- One half of a hand-folded hinge in a drone's spray boom. It holds a 20 mm tube and carries the catch that keeps the boom straight.
- Datum: the joint face and the boom's axis.
- Other half: face 24.6 mm square; two ears with an 11.6 mm slot between them, centred on the axis; a 4 mm upright pivot 18 mm to one side. A washer and a disc spring, 0.8 mm each, share the slot.
- Catch: bought ball plunger, M8 x 1.25, 16 mm long, at least 36 N. Its 4 mm seat is in the other half's side, 12.3 mm from the axis, opposite the pivot and 4.5 mm behind the face.
- Tube: ends 3 mm from the face; replaceable with hand tools.
- Folds up to 175°, with the two tubes' axes then 36 mm apart at the hinge. The other tube's clamp has a lug that reaches 19.5 mm from its axis, toward the pivot.
- Loads: 6 N m up and down from shaking; 0.4 N m of drag against the catch.
- 1,600 a year, in spray and fertiliser.

Pivot and catch sit on opposite sides of the tube, so the catch works on a 30 mm lever. At 36 N the ball resists with about 70 N sideways, or 2.1 N m, five times the drag. A finger 12 mm wide reaches back over the other half, 0.3 mm clear of it, and is threaded for the plunger.

The tongue is 10 mm thick, which with washer and spring fills the 11.6 mm slot. If its 9 x 10 mm neck took all 6 N m in twist, it would see about 35 MPa, little for 6061-T6.

The tube goes 35 mm deep into a 24 mm collar, slit and drawn shut by two M3 screws. Their lug reaches out 19.5 mm, so it points away from the pivot; if both tubes' lugs faced each other, they would need 39 mm between the axes when folded, and with the tubes 5° apart there are only 38 mm where the lugs begin.

I mill it from solid and anodise it, as 1,600 a year doesn't repay a die for a part with threads and a slit on several sides.

The part in FreeCAD (millimetres):

```python
"""Boom socket."""

import math
import FreeCAD as App
import Part
from FreeCAD import Vector

LEAD_IN = 0.5                    # chamfer at the mouth of every clamp bore
CLAMP_PLAY = 0.1                 # clamp bores over their tube, which is drawn, ground or milled to size
SLIT = 1
SLIT_SAW_D = 50
M3 = 3
M3_CLEAR = 3.4
FINE_FILLET = 3.2
SMALL_D = 20
COLLAR_D = 24
PINCH_AT, PINCH_OUT, PINCH_HALF, PINCH_PITCH = 16, 19.5, 5, 7
BOOM_PIVOT = 18
BOOM_KNUCKLE = 5
BOOM_HOLE = 4.1
BOOM_HALF = 12.3
BOOM_FLANGE = 9
BOOM_SLEEVE = 38
BOOM_FLOOR = 3
BOOM_TONGUE = 5
FINGER_LEN, FINGER_HALF, FINGER_BACK, FINGER_GAP, FINGER_BEVEL = 10.5, 6, -25, 0.3, 8   # the socket's finger carries the catch
DETENT_X = -4.5
PLUNGER_D = 8
X, Y, Z = Vector(1, 0, 0), Vector(0, 1, 0), Vector(0, 0, 1)


def rod(at, along, d, length):
    return Part.makeCylinder(d / 2, length, at, along)


def arc(a, b, c):
    return Part.Arc(a, b, c).toShape()


def clamp_bore(at, along, tube, depth):
    d = tube + CLAMP_PLAY
    lead_in = Part.makeCone(d / 2 + LEAD_IN, d / 2, LEAD_IN, at, along)
    return [rod(at, along, d, depth), lead_in]


def pinch_hole(at, along, half):
    """Clear under the head, tapped beyond the slit that passes through at."""
    return [rod(at, -along, M3_CLEAR, half + 1), rod(at, along, M3, half + 1)]


def saw_slit(at, length):
    """What the slitting saw leaves, its centre ending at `at` after a run of that length."""
    r = SLIT_SAW_D / 2
    start = at - Z * (SLIT / 2)
    near, far = start + Y * r, start - Y * r
    outline = Part.Wire([
        arc(near, start - X * r, far),
        Part.makePolygon([far, far + X * length, near + X * length, near]),
    ])
    return Part.Face(outline).extrude(Z * SLIT)


def saw_offset(tube):
    """The saw's centre from the bore's axis: it reaches 1.5 into the bore."""
    return tube / 2 - 1.5 + SLIT_SAW_D / 2


def lugged_circle(x, d, out, half):
    """A collar's outline with a pinch lug that reaches out toward -y."""
    r = d / 2
    cy = -math.sqrt((r + FINE_FILLET) ** 2 - (half + FINE_FILLET) ** 2)
    cz = half + FINE_FILLET
    k = r / (r + FINE_FILLET)
    # middle of the fillet, between its directions to the collar's axis and to the lug
    dy, dz = -cy / (r + FINE_FILLET), -cz / (r + FINE_FILLET) - 1
    m = FINE_FILLET / math.hypot(dy, dz)
    my, mz = cy + dy * m, cz + dz * m
    outline = Part.Wire([
        arc(Vector(x, cy * k, -cz * k), Vector(x, r, 0), Vector(x, cy * k, cz * k)),
        arc(Vector(x, cy * k, cz * k), Vector(x, my, mz), Vector(x, cy, half)),
        Part.makePolygon([Vector(x, cy, half), Vector(x, -out, half), Vector(x, -out, -half), Vector(x, cy, -half)]),
        arc(Vector(x, cy, -half), Vector(x, my, -mz), Vector(x, cy * k, -cz * k)),
    ])
    return Part.Face(outline)


def small_collar(base, length, screws):
    """A barrel for 20 mm tube with a pinch lug toward -y at its mouth."""
    mouth = base + X * length
    lug = lugged_circle(mouth.x, COLLAR_D, PINCH_OUT, PINCH_HALF).extrude(-X * (screws * PINCH_PITCH))
    collar = rod(base, X, COLLAR_D, length).fuse(lug).removeSplitter()
    slit_end = mouth - X * (screws * PINCH_PITCH - 5) - Y * saw_offset(SMALL_D)
    return collar.cut(saw_slit(slit_end, SLIT_SAW_D))


def pinch_stations(screws):
    return [(k + 0.5) * PINCH_PITCH for k in range(screws)]


def swing_knuckle(pivot, r, floor, back, z):
    """The moving half's knuckle."""
    low, high = Vector(0, pivot - r, z), Vector(0, pivot + r, z)
    outline = Part.Wire([
        arc(low, Vector(-r, pivot, z), high),
        Part.makePolygon([high, Vector(back - 2, pivot + r, z), Vector(back, pivot + r - 2, z),
                          Vector(back, floor, z), Vector(0, floor, z), low]),
    ])
    return Part.Face(outline)


def boom_sleeve():
    """Flange and collar along +x, with the lug away from the pivot."""
    flange = Part.makeBox(BOOM_FLANGE, 2 * BOOM_HALF, 2 * BOOM_HALF, Vector(0, -BOOM_HALF, -BOOM_HALF))
    flange = flange.makeFillet(3, [e for e in flange.Edges
                                   if e.BoundBox.XLength > BOOM_FLANGE / 2 and e.CenterOfMass.y < 0])
    sleeve = flange.fuse(small_collar(X * BOOM_FLANGE, BOOM_SLEEVE - BOOM_FLANGE, 2)).removeSplitter()
    mouth = X * BOOM_SLEEVE
    holes = clamp_bore(mouth, -X, SMALL_D, BOOM_SLEEVE - BOOM_FLOOR)
    for s in pinch_stations(2):
        holes += pinch_hole(mouth - X * s - Y * PINCH_AT, -Z, PINCH_HALF)
    for h in holes:
        sleeve = sleeve.cut(h)
    return sleeve


def finger_root():
    """The finger's root on the flange, filleted into its edge."""
    top = 0.5 - BOOM_HALF
    wide = FINGER_HALF + FINE_FILLET
    end = -BOOM_HALF - FINE_FILLET
    m = FINE_FILLET * math.sqrt(0.5)
    outline = Part.Wire([
        Part.makePolygon([Vector(0, -BOOM_HALF, -wide), Vector(0, top, -wide),
                          Vector(0, top, wide), Vector(0, -BOOM_HALF, wide)]),
        arc(Vector(0, -BOOM_HALF, wide), Vector(0, end + m, wide - m), Vector(0, end, FINGER_HALF)),
        Part.makePolygon([Vector(0, end, FINGER_HALF), Vector(0, FINGER_BACK, FINGER_HALF),
                          Vector(0, FINGER_BACK, -FINGER_HALF), Vector(0, end, -FINGER_HALF)]),
        arc(Vector(0, end, -FINGER_HALF), Vector(0, end + m, m - wide), Vector(0, -BOOM_HALF, -wide)),
    ])
    return Part.Face(outline).extrude(X * BOOM_FLANGE)


socket = boom_sleeve()
knuckle = swing_knuckle(BOOM_PIVOT, BOOM_KNUCKLE, BOOM_HALF, BOOM_FLANGE, -BOOM_TONGUE).extrude(Z * (2 * BOOM_TONGUE))
knuckle = knuckle.cut(rod(Vector(0, BOOM_PIVOT, -BOOM_TONGUE), Z, BOOM_HOLE, 2 * BOOM_TONGUE))

finger = Part.makeBox(FINGER_LEN, -FINGER_BACK - BOOM_HALF - FINGER_GAP, 2 * FINGER_HALF,
                      Vector(-FINGER_LEN, FINGER_BACK, -FINGER_HALF))
finger = finger.fuse(finger_root()).removeSplitter()
corner = Vector(BOOM_FLANGE, FINGER_BACK, 0)
finger = finger.makeChamfer(FINGER_BEVEL, [e for e in finger.Edges if (e.CenterOfMass - corner).Length < 0.01])
finger = finger.cut(rod(Vector(DETENT_X, FINGER_BACK, 0), Y, PLUNGER_D, -FINGER_BACK - BOOM_HALF))

socket = socket.fuse(knuckle).fuse(finger).removeSplitter()

result = socket
Part.show(result)
```
